Rescuers speak to people on the ground through a loudspeaker on a drone. A 15 W compression driver makes the sound; your part must carry it to the open air as loudly as possible, forward, in the speech range.

Datum: centre of the throat; distances run forward along the axis. The driver's front plate has a 16 mm sound hole and round it a socket for your part's end, 3 mm deep, which widens from 19.1 mm at its floor to 19.3 mm at its mouth. The housing's roof lies 15 mm below the axis for the first 31 mm, and two supports, 25.5 and 29.5 mm ahead, will be shaped to your part. Farther forward the aircraft's roof lies 37 mm below the axis. Spotlights stand 59 mm to each side and need free beams. Every gram counts. The part stands in full sun and rain all its life. 10,000 a year.

A small diaphragm pushes little air by itself; a flared passage matches it to the open. The mouth is wide and low: 74 x 39 mm with round corners, 96 mm ahead of a round throat. So the consonants spread more up and down than sideways, and reach people well below the axis. This costs a little weight: a round mouth of the same area would have a tenth less rim. Its lower edge clears the roof's height by 17 mm, so a taller one would fit if the test asks for it.

Inside, the area grows about twelvefold, from 200 to some 2,300 mm2. An exponential flare of that growth and length would pass sound from about 700 Hz upward. But the mouth is small: its inner edge is some 190 mm round, one wavelength at 1.8 kHz, and below that it throws more and more of the sound back. So the horn helps fully from about 1.8 kHz, which covers most of the consonants that make speech clear, and it helps the vowels less. This one flares ever faster toward the mouth and stays slim at first, where the housing lies close beneath. The real loudness needs a test.

The wall is about 1.5 mm. The throat's outside is 19 mm and its inside 16 mm, so it enters the socket and continues the sound hole without a step.

ASA stands sunlight without turning brittle. Both surfaces widen all the way to the mouth, so core and cavity part at the rim and the tool needs no slides.

CAD program (FreeCAD, mm):

```python
"""Horn. The origin is the centre of the throat; z points forward along the axis, and y up."""

import math
import FreeCAD as App
import Part
from FreeCAD import Vector

WALL = 1.5                      # moulded shells
HORN_L = 96
MOUTH = (37, 19.5)
THROAT_R = 9.5


def horn_form(w):
    """From a round throat to a mouth with round corners, flaring ever faster."""
    sections, count = [], 10
    for k in range(count + 1):
        t = k / count
        a = THROAT_R + (MOUTH[0] - THROAT_R) * (0.12 * t + 0.88 * t ** 2.3) - w * (1 + 0.15 * t * t)
        b = THROAT_R + (MOUTH[1] - THROAT_R) * (0.2 * t + 0.8 * t ** 2.2) - w
        power = 2 / (2 + 1.7 * t * t)
        swell = lambda v: math.copysign(abs(v) ** power, v)
        points = [Vector(a * swell(round(math.cos(u), 9)), b * swell(round(math.sin(u), 9)), t * HORN_L)
                  for u in (math.pi * j / 12 for j in range(24))]
        curve = Part.BSplineCurve()
        curve.interpolate(Points=points, PeriodicFlag=True, Parameters=[float(j) for j in range(25)])
        sections.append(Part.Wire([curve.toShape()]))
    return Part.makeLoft(sections, True, False, False, 8)


horn = horn_form(0).cut(horn_form(WALL))

result = horn
Part.show(result)
```
